Two flat plates form the top and bottom of a drone's frame. This piece joins them along one side, and the same piece must serve all four sides: 200 a year.

Datum: the aircraft's centre, halfway between the plates.

- The plates' facing sides are 50 mm apart. Their M3 clearance holes lie 94 mm out, at 0 and ±59 mm along the side.
- On the left and right sides a battery rail also hangs from the lower plate by one M3 screw, 30.6 mm from the middle, mirrored between the two.
- Arm roots 28 mm wide lie on the diagonals from 92 mm out.
- Nothing may stand more than 100 mm out.
- A hard landing puts 475 N of vertical shear into each end, falling towards the middle.
- Two 5.5 mm battery leads pass through, 16.5 and 27.5 mm to one side and 9.5 and 3.5 mm above mid-height. Thin leads pass within 22 mm of the middle.

A channel laser cut from 1 mm sheet and folded gives both plates a flange to screw to. I use 5052, since 6061-T6 tends to crack at a bend radius of 1 mm.

The back stands 87 mm out and the flanges point outward to 99 mm, where the screws can be reached. At 131 mm long, the ends stay 1.2 mm clear of the arm roots.

The 28 x 64 mm window passes the battery leads with room for a rubber edge strip. It sits in the middle, where the shear is least. Beside it are two 22 mm holes; the 28 mm of height left there sees 475 / 28 = 17 MPa.

Each flange has five 4.2 mm holes for clinch nuts. Those at ±30.6 mm make the piece symmetrical, so one shape fits either rail side.

The part in OpenSCAD (millimetres):

```openscad
// Frame web. A channel with its flanges outward. Origin: the middle of its back.

$fn = 96;
eps = 0.01;

ARM_ANGLES = [315, 135, 45, 225];  // rotors 1 to 4: front right, rear left, front left, rear right
THIN_SHEET = 1;
CLINCH_HOLE = 4.2;
ROOT_START = 92;
ROOT_H = 50;
RING_T = 7;
ROOT_SIDE = 10;

// four channels close the plates into a box
WEB_X = 87;
WEB_L = 131;
WEB_FLANGE = 12;
WEB_SCREW_X = 94;
WEB_SCREW_Y = [-59, 0, 59];

WEB_WAY = [28, 64];
WEB_HOLE = 22;
WEB_HOLE_Y = 49;
WINDOW_CORNER = 4;
PACK_X = -22;

// The point, turned about z.
function turned(p, a) = [p.x * cos(a) - p.y * sin(a), p.x * sin(a) + p.y * cos(a)];

REAR_RAIL_SCREW = turned([ROOT_START + RING_T / 2, ROOT_SIDE], ARM_ANGLES[1]);  // the rear rail shares a screw with each rear arm
RAIL_REACH = PACK_X - REAR_RAIL_SCREW.x;
WEB_HOLES = concat(WEB_SCREW_Y, [PACK_X + RAIL_REACH, -PACK_X - RAIL_REACH]);

// As (height from the web's middle, y).
module web_windows() {
    offset(r = WINDOW_CORNER)
        square([WEB_WAY.x - 2 * WINDOW_CORNER, WEB_WAY.y - 2 * WINDOW_CORNER], center = true);
    for (y = [-WEB_HOLE_Y, WEB_HOLE_Y])
        translate([0, y]) circle(d = WEB_HOLE);
}

// The area inside one face of the sheet, with bends of radius r, open end at x = end.
module channel_fill(r, end) {
    bend = 2 * THIN_SHEET;  // outside radius, and the bend centre's distance from the outer faces
    hull()
        for (side = [-1, 1])
            translate([bend, side * (ROOT_H / 2 - bend)]) {
                circle(r);
                translate([0, -r]) square([end - bend, 2 * r]);
            }
}

// The section of the sheet, with the shop's bend radius.
module bent_strip() {
    difference() {
        channel_fill(2 * THIN_SHEET, WEB_FLANGE);
        channel_fill(THIN_SHEET, WEB_FLANGE + eps);
    }
}

module web() {
    difference() {
        rotate([90, 0, 0])
            linear_extrude(WEB_L, center = true) bent_strip();
        rotate([0, 90, 0])
            linear_extrude(2 * (THIN_SHEET + eps), center = true) web_windows();
        for (y = WEB_HOLES)
            translate([WEB_SCREW_X - WEB_X, y, 0])
                cylinder(d = CLINCH_HOLE, h = ROOT_H + 2 * eps, center = true);
    }
}

web();
```
